- Job: the running face under a small T-rail on a hand-worn controller, and the front stop for the slider on that rail.
- Datum: the axis of an M1.6 screw that ties rail and bed to a nylon carrier; heights count from the running face.
- Rail: neck 3.6 wide on the running face, head 5.8 wide with its top 2.5 up. The head starts 5.0 ahead of the datum, the neck 4.1. A 3.4 boss on it passes through the bed 10.0 behind.
- Slider: goes on over the rail's front end before the bed is fitted. Its channel is 6.3 wide and 2.75 high from the running face. Its two lips start 2.05 either side of the middle, reach from 0.1 to 1.55 up and must stop 5.1 ahead of the datum. Their lower front corners are rounded 0.75.
- Carrier: recess 7.8 wide, ending in a round 17.7 behind the datum.
- Load: 20 N on the front stop.
- Sweat reaches it.
- 500 a year.

The slider needs a hard, smooth face and a stop that is added after it is on the rail. One piece of 0.8 stainless sheet does both: laser-cut, folded once and PTFE-coated against sweat and friction.

The plate is 7.4 wide and round at the back, which leaves 0.2 a side in its recess. A 3.8 hole clears the rail's boss and leaves 1.8 of steel each side; a 2.0 hole clears the screw.

The front tab folds up 2.5, level with the rail's head, and closes the rail's end. At 5.6 wide it has 0.35 a side inside the slider's channel and still meets 0.75 of each lip. The 20 N acts about 1.6 from the plate's middle: 32 N mm on a section modulus of 5.6 x 0.8² / 6 = 0.6 mm3 gives 54 MPa, low for this steel. The bend's inside radius is 0.8, one sheet thickness.

CAD program (FreeCAD, mm):

```python
"""Rail bed. The steel plate that the slider runs on; its tab closes the rail once the slider is on.

The origin lies 10.5 ahead of the datum screw's axis and 6.3 above the running face; z points forward, and y down to the carrier.
"""

import math
import FreeCAD as App
import Part
from FreeCAD import Vector

COARSE_D = 2
RAIL_TOP = 3.8
RAIL_STOP = -5.4
BED_W = 7.4
BED_TOP = 6.3
BED_BOTTOM = 7.1
BED_END = -28
TAB_W = 5.6
TAB_R = 0.8
BED_THICK = round(BED_BOTTOM - BED_TOP, 1)
RAIL_SCREW = -20.5
RAIL_BOSS_D = 3.4
SUNK_SCREW = -10.5


def polar(r, angle):
    return Vector(0, r * math.cos(math.radians(angle)), r * math.sin(math.radians(angle)))


def bed_outline(tab_end):
    """The running face: square at the tab and round at BED_END."""
    start = RAIL_STOP - TAB_R - 0.5
    centre = BED_END + BED_W / 2
    points = [Vector(x, BED_TOP, z) for x, z in (
        (-BED_W / 2, centre),
        (-BED_W / 2, start),
        (-TAB_W / 2, start),
        (-TAB_W / 2, tab_end),
        (TAB_W / 2, tab_end),
        (TAB_W / 2, start),
        (BED_W / 2, start),
        (BED_W / 2, centre),
    )]
    end = Part.Arc(points[-1], Vector(0, BED_TOP, BED_END), points[0]).toShape()
    return Part.Face(Part.Wire(Part.makePolygon(points).Edges + [end]))


def tab_outline(fold):
    """The bend and the upright end of the tab, on the tab's side at -x."""
    x = -TAB_W / 2
    centre = Vector(x, *fold)
    inner = [centre + polar(TAB_R, a) for a in (0, 45, 90)]
    outer = [centre + polar(TAB_R + BED_THICK, a) for a in (90, 45, 0)]
    upright = Part.makePolygon([
        inner[-1],
        Vector(x, RAIL_TOP, RAIL_STOP),
        Vector(x, RAIL_TOP, RAIL_STOP + BED_THICK),
        outer[0],
    ])
    return Part.Face(Part.Wire(upright.Edges + [
        Part.Arc(*outer).toShape(),
        Part.makeLine(outer[-1], inner[0]),
        Part.Arc(*inner).toShape(),
    ]))


fold = (BED_TOP - TAB_R, RAIL_STOP - TAB_R)
bed = bed_outline(fold[1]).extrude(Vector(0, BED_THICK, 0))
for z, d in ((RAIL_SCREW, RAIL_BOSS_D + 0.4), (SUNK_SCREW, COARSE_D)):
    bed = bed.cut(Part.makeCylinder(d / 2, BED_THICK, Vector(0, BED_TOP, z), Vector(0, 1, 0)))
bed = bed.fuse(tab_outline(fold).extrude(Vector(TAB_W, 0, 0))).removeSplitter()

result = bed
Part.show(result)
```
